On a drone whose tail detaches, a hand-turned union nut slides on a 30 mm land just ahead of each tail tube, and this ring at the tube's front end has to stop the nut from sliding off backward. The tube is 28.575 mm in diameter, the nut's rear lip has a 30.3 mm bore and the nut is 40 mm across; 4 mm behind the tube's end, a 3 mm dowel lies just under the surface and should be covered as well. Allow for a 50 N tug by hand and for rain, and plan on 200 rings a year.

The nut's bore sets the size: the ring has to be larger than 30.3 mm. At 32 mm outside it gives the lip a 0.85 mm step all round, and stays well inside the 40 mm nut.

Its bore is 28.675 mm, a glue fit on the tube. It is 8 mm long, so with its front face flush with the tube's end it covers the dowel, which ends 5.5 mm back. The bond has about 720 mm², and a 50 N tug puts less than 0.1 MPa on it.

The front 5 mm are cylindrical, with a square face for the nut to meet. The last 3 mm taper down to a wall of 0.8 mm.

It is turned and bored from 6061-T6 tube and parted off, all in one chucking, then painted.

CAD program (FreeCAD, mm):

```python
"""Tail ferrule."""

import FreeCAD as App
import Part
from FreeCAD import Vector

TUBE_D = 28.575
FERRULE_D = 32
FERRULE_L = 8


def turned(profile):
    """A piece round Z from its half section (radius, z)."""
    points = [Vector(r, 0, z) for r, z in profile]
    face = Part.Face(Part.makePolygon(points + points[:1]))
    return face.revolve(Vector(0, 0, 0), Vector(0, 0, 1), 360)


def make_tail_ferrule():
    """Covers the dowel, and keeps the nut on its land."""
    bore, outer = TUBE_D / 2 + 0.05, FERRULE_D / 2
    return turned([(bore, 0), (outer, 0), (outer, FERRULE_L - 3), (bore + 0.8, FERRULE_L), (bore, FERRULE_L)])


result = make_tail_ferrule()
Part.show(result)
```
